On each side of the upper arm, a hinge bar has to be tied to a thin plastic cuff that wraps the back of the arm. Design the piece between them. Origin: the middle screw, on the bar's outer face; X runs along the arm, Y to the front. The bar is about 17 mm wide and has M4 threads at X -41, 0 and 41. The cuff lies over the outside of your part. It is 95 mm long and 2.5 mm thick, ends at Y 10 in front, and turns behind the arm round a centre at Y -9, 38 mm inward. The bar's screws pass through it in 4.5 mm holes, with their heads outside. It also has 4.1 mm holes for 4 mm rivets at X ±30, 32 degrees round that corner. Its inside can be shaped to suit you. At worst the bar brings 30 N m in its own plane. Skin and sweat are close by. We need 120 a year.

The plate must spread 30 N m from three screws into a thin cuff and follow its corner. I cut it from 1 mm 5052 by laser with all its holes, then roll it to a 38 mm inside radius, which this soft alloy takes easily. Anodising protects it from sweat.

The outer screws are 82 mm apart, so each takes 30 / 0.082 = 366 N. On 4 x 1 mm that is 92 MPa, below the alloy's yield of about 193. The wrap runs 45 degrees round the corner, which leaves almost 9 mm of metal beyond the centres of the holes at 32 degrees.

At 106 mm long, with its front edge at Y 19, it stands 5.5 mm past the cuff at each end and 9 mm in front, so metal backs the cuff's edges. All four corners have an 8 mm radius, kind to skin and sleeves. Square rear corners would stand bare 5.5 mm past the cuff, where they could cut the arm or catch a sleeve. The laser rounds all four in the flat blank, and all edges are deburred before it is rolled. A window of 44 x 16 mm between the rivets, hidden under the cuff, saves about 2 g.

The model, in FreeCAD:

```python
"""Cuff plate. x and y start at the middle screw; z runs outward from the middle of the arm, so the bar's outer face lies at z = 48.5."""

import math
import FreeCAD as App
import Part
from FreeCAD import Vector

X = Vector(1, 0, 0)
Z = Vector(0, 0, 1)
CLEAR = {2: 2.2, 2.5: 2.7, 3: 3.4, 4: 4.5}  # clearance holes

CUFF_HALF, CUFF_CORNER, CUFF_STRAIGHT = 48.5, 38, -9  # inside of the plates
PLATE_LENGTH, PLATE_T, PLATE_TOP, PLATE_WRAP, PLATE_CORNER = 106, 1, 19, 45, 8
RIVET_HOLE = 4.1
CUFF_SCREWS = (-41, 0, 41)
LOW_RIVETS = (-30, 30)
LOW_RIVET_ANGLE = 32
PLATE_WINDOW = (22, 14, 38)  # under the cuff: half its length, and degrees round the corner

CORNER_AXIS = Vector(0, CUFF_STRAIGHT, CUFF_HALF - CUFF_CORNER)


def round_corner(x, angle, offset):
    """A point on the cuff's corner, and the way out there."""
    out = Vector(0, -math.sin(math.radians(angle)), math.cos(math.radians(angle)))
    return CORNER_AXIS + X * x + out * (CUFF_CORNER + offset), out


def sector(low, high, start, end, half):
    """A part of a ring round the cuff's corner, between two offsets and two angles."""
    middle = (start + end) / 2
    a, b, c = [round_corner(-half, angle, high)[0] for angle in (start, middle, end)]
    d, e, f = [round_corner(-half, angle, low)[0] for angle in (end, middle, start)]
    edges = [
        Part.Arc(a, b, c).toShape(),
        Part.LineSegment(c, d).toShape(),
        Part.Arc(d, e, f).toShape(),
        Part.LineSegment(f, a).toShape(),
    ]
    return Part.Face(Part.Wire(edges)).extrude(X * (2 * half))


def cuff_holes(offset, depth):
    screws = [Part.makeCylinder(CLEAR[4] / 2, depth, Vector(x, 0, CUFF_HALF + offset), -Z) for x in CUFF_SCREWS]
    low = [round_corner(x, LOW_RIVET_ANGLE, offset) for x in LOW_RIVETS]
    return screws + [Part.makeCylinder(RIVET_HOLE / 2, depth, at, -out) for at, out in low]


half = PLATE_LENGTH / 2
flat = Part.makeBox(PLATE_LENGTH, PLATE_TOP - CUFF_STRAIGHT, PLATE_T, Vector(-half, CUFF_STRAIGHT, CUFF_HALF))
front = [e for e in flat.Edges if e.BoundBox.XLength < 0.01 and e.BoundBox.YLength < 0.01 and e.CenterOfMass.y > PLATE_TOP - 0.01]
flat = flat.makeFillet(PLATE_CORNER, front)
plate = flat.fuse(sector(0, PLATE_T, 0, PLATE_WRAP, half)).removeSplitter()

plate = plate.cut(cuff_holes(PLATE_T, PLATE_T + 0.5))
length, start, end = PLATE_WINDOW
plate = plate.cut(sector(-1, 2, start, end, length))

# the rear corners are rounded too; y runs from the rear edge to the front
rear, r = round_corner(0, PLATE_WRAP, 0)[0], PLATE_CORNER
at_rear = App.Placement(rear, App.Rotation(X, PLATE_WRAP)).toMatrix()
bulge = r * (1 - math.sqrt(0.5))
waste = [(half, r), (half - bulge, bulge), (half - r, 0), (half - r, -1), (half + 1, -1), (half + 1, r)]
for side in (1, -1):
    points = [Vector(side * x, y, -2) for x, y in waste]
    arc = Part.Arc(*points[:3]).toShape()
    lines = Part.makePolygon(points[2:] + points[:1])
    corner = Part.Face(Part.Wire([arc] + lines.Edges)).extrude(Z * 4)
    plate = plate.cut(corner.transformed(at_rear))

result = plate.removeSplitter()
Part.show(result)
```
